- Passes holding torque from a brake disc to a motor shaft while the disc floats along it.
- Datum: the shaft shoulder that the hub rests on, z = 0, z toward the brake.
- Shaft: 23.98 mm diameter, circlip groove from z = 20. Parallel key 8 wide, 18 long, centred at z = 10, its top 15 mm off the axis.
- Disc: steel, 3 mm thick, hexagonal hole 36.12 across flats. It works at z = 16.5 to 19.5 and moves up to 0.2 further.
- The brake is slid on blind from the circlip's side. Until it is screwed down, the disc must not drop more than 2 mm below its working place.
- A fixed plate with a 46 mm bore surrounds the hub from z = 11.2 to 15.
- Torque 13 N m; 4,500 rpm when released.
- Make 4,000 a year.

The hub needs a hexagon only where the disc runs, so I turn it from C45, mill the flats on the last 5 mm and leave the first 15 mm round.

That round neck, 40 mm across, is wider than the disc's flats. It stops a loose disc 1.5 mm below its working place, and clears the fixed plate by 3 mm all round.

The hexagon is 36 across flats, which gives the disc 0.06 mm of play a side. At 13 N m each of the six contacts takes about 13 / (6 × 0.0087) = 250 N. A 1 mm lead-in on every flat helps the disc find its way on blind, and still leaves at least 2.3 mm of full flat under it.

The 24 mm bore slides on the shaft and the circlip holds the 20 mm length. The keyway is broached right through and stands 0.3 mm clear of the key's top. On the key, 13 N m is 1,083 N, or 36 MPa on its straight 10 mm. Blackening without oil guards it only slightly against rust, which is enough inside the closed motor. The oil that usually seals it must be washed off before the hub is fitted, since at 4,500 rpm it would be flung onto the brake's linings.

The part in build123d (millimetres):

```python
"""Brake hub."""

from build123d import *

HUB_AF = 36
HUB_BORE = 24
HUB_L = 20
HUB_CORNER_D, HUB_NECK_L, HEX_LEAD, KEYWAY_R = 40, 15, 1, HUB_BORE / 2 + 3.3  # the disc rests on the neck until the brake is screwed up
KEY = 8


def half_section(corners):
    """A sketch to revolve about z, from corners (r, z) or (r, z, fillet radius)."""
    with BuildSketch(Plane.XZ) as section:
        Polygon(*[c[:2] for c in corners], align=None)
        for r, z, radius in (c for c in corners if len(c) == 3):
            fillet(section.vertices().sort_by_distance((r, z, 0))[0], radius)
    return section.sketch


def ring_section(inner, outer, z0, z1, edge=0):
    """The section of a ring between two diameters, its four edges chamfered by edge."""
    a, b = inner / 2, outer / 2
    if not edge:
        return half_section([(a, z0), (b, z0), (b, z1), (a, z1)])
    return half_section([(a, z0 + edge), (a + edge, z0), (b - edge, z0), (b, z0 + edge), (b, z1 - edge), (b - edge, z1), (a + edge, z1), (a, z1 - edge)])


with BuildPart() as hub:
    revolve(ring_section(HUB_BORE, HUB_CORNER_D, 0, HUB_L, 0.6), Axis.Z)
    with BuildSketch(Plane.XY.offset(HUB_NECK_L)):
        Circle(HUB_CORNER_D)
        RegularPolygon(HUB_AF / 2, 6, major_radius=False, mode=Mode.SUBTRACT)
    extrude(amount=HUB_L, mode=Mode.SUBTRACT)
    # Lead-in for the disc, on all six flats
    with BuildSketch(Plane.YZ.offset(-HUB_CORNER_D / 2)) as wedge:
        Polygon((HUB_AF / 2, HUB_L - HEX_LEAD), (HUB_AF / 2, HUB_L), (HUB_AF / 2 - HEX_LEAD, HUB_L), align=None)
    lead_in = extrude(wedge.sketch, amount=HUB_CORNER_D, dir=(1, 0, 0), mode=Mode.PRIVATE)
    with PolarLocations(0, 6):
        add(lead_in, mode=Mode.SUBTRACT)
    Box(KEYWAY_R, KEY, HUB_L, align=(Align.MIN, Align.CENTER, Align.MIN), mode=Mode.SUBTRACT)

result = hub.part
```
